A turning arm is driven by open gears on the front of a carriage plate, and people stand beside it. The guard round them is split along the level line through the arm's axis, so that it comes off for greasing with the arm in place. Design one half; 240 a year are needed.

Datum: the arm's axis on the plate's face.

- A turning steel ring, 210 mm in diameter, passes out through the guard's front.
- The arm's back sweeps 72 mm from the plate and covers that opening.
- The pinion's teeth reach 167.5 mm from the axis, between 38 and 66 mm off the plate.
- Three posts stand at 6°, 90° and 174°. Their outer sides are 173.1 mm from the axis, with M4 threads 20 mm off the plate, which run outward and lean 3° away from it.
- The plate is 378 mm wide.
- Two M8 lifting eyes are screwed into the plate's top edge, 190 mm above the axis and 60 mm to either side of it. Their collars stand 4 mm proud of the plate's face.

No gap that a finger can enter at the front: 4 mm at most.

The shape is half a shallow dome, and both halves can come from one. So a whole dome is vacuum-formed in ABS, its opening routed, and the dome cut in two. One draw makes a set, which suits this number.

The outside is 354 mm across at the foot, within the plate. The 2.5 mm wall leans in by 3° for the mould, and the front edge has a 7 mm radius. At the pinion's front end that still leaves 2.6 mm beside its teeth, but only 1.4 mm between their front corner and the rounded inside of the edge.

The dome is 69.5 mm high and stands 0.5 mm off the plate, so its front runs 2 mm from the arm's back. That gap keeps fingers out, and the 220 mm opening can clear the turning ring by 5 mm all round.

Each half stops 0.25 mm short of the split. Three 4.5 mm holes go square through the leaning skirt to the posts. The screws are reached from outside, and the half then draws straight off, the upper one upward and the lower one downward. The two lifting eyes must be unscrewed before the upper half is drawn: their collars stand 3.5 mm into its way.

The model, in build123d:

```python
"""Gear guard. One half, as it sits above the axis.

Its origin is on the arm's axis at the guard's foot, 0.5 in front of the plate's face; z runs forward and y up.
"""

import math
from build123d import *

UP = (0, 0, 1)
RIGHT = (1, 0, 0)
BACK = (0, 1, 0)
STANDING = (Align.CENTER, Align.CENTER, Align.MIN)
CLEAR = {3: 3.4, 4: 4.5, 5: 5.5, 6: 6.6, 8: 9, 10: 11, 12: 13.5}  # clearance holes, ISO 273 medium


def at(x, y, z, way=UP, across=None):
    """A place whose z points along way. Its x points along across; without that, BACK if way runs near the x axis, and RIGHT if not."""
    return Location(Plane((x, y, z), x_dir=across or (BACK if abs(way[0]) > 0.9 else RIGHT), z_dir=way))


FORM_DRAFT = 3
ARM_D = 110
HUB_RING_D = 210
HUB_RING_T = 12
HUB_PLATE_T = 6
RING_W = 28
RING_RECESS = 3
RING_Y = ARM_D + HUB_RING_T
SLEW_W = 25
SLEW_Y = RING_Y + RING_W - RING_RECESS
COLLAR_L = 16
PLATE_Y = SLEW_Y + SLEW_W + COLLAR_L
GUARD_D = 354
GUARD_Y = ARM_D + HUB_PLATE_T + 2
GUARD_WALL = 2.5
GUARD_HOLE = HUB_RING_D + 10
GUARD_GAP = 0.5
GUARD_POST_R = 165.1
SKIRT_SCREW_Z = 20
GUARD_ANGLES = [half + angle for half in (0, 180) for angle in (6, 90, 174)]


def dome(diameter, height, edge, draft, inset=0):
    """The outside of a round vacuum-formed shell, open at z = 0; inset gives its inside."""
    with BuildPart() as shell:
        Cone(diameter / 2 - inset, diameter / 2 - inset - (height - inset) * math.tan(math.radians(draft)), height - inset, align=STANDING)
        fillet(shell.faces().sort_by(Axis.Z)[-1].edges(), edge - inset)
    return shell.part


GUARD_SHAPE = (GUARD_D, PLATE_Y - GUARD_Y - GUARD_GAP, 7, FORM_DRAFT)
SKIRT_SEAT = at(GUARD_D / 2 - GUARD_POST_R - (SKIRT_SCREW_Z - GUARD_GAP) * math.tan(math.radians(FORM_DRAFT)), 0, SKIRT_SCREW_Z, (1, 0, math.tan(math.radians(FORM_DRAFT))))  # from a post's foot

with BuildPart() as guard:
    add(dome(*GUARD_SHAPE))
    add(dome(*GUARD_SHAPE, GUARD_WALL), mode=Mode.SUBTRACT)
    Hole(GUARD_HOLE / 2)
    split(bisect_by=Plane((0, GUARD_GAP / 2, 0), z_dir=BACK))
    with Locations([Rot(0, 0, angle) * Pos(GUARD_POST_R, 0, -GUARD_GAP) * SKIRT_SEAT for angle in GUARD_ANGLES[:3]]):
        Hole(CLEAR[4] / 2, 2 * GUARD_WALL)

result = guard.part
```
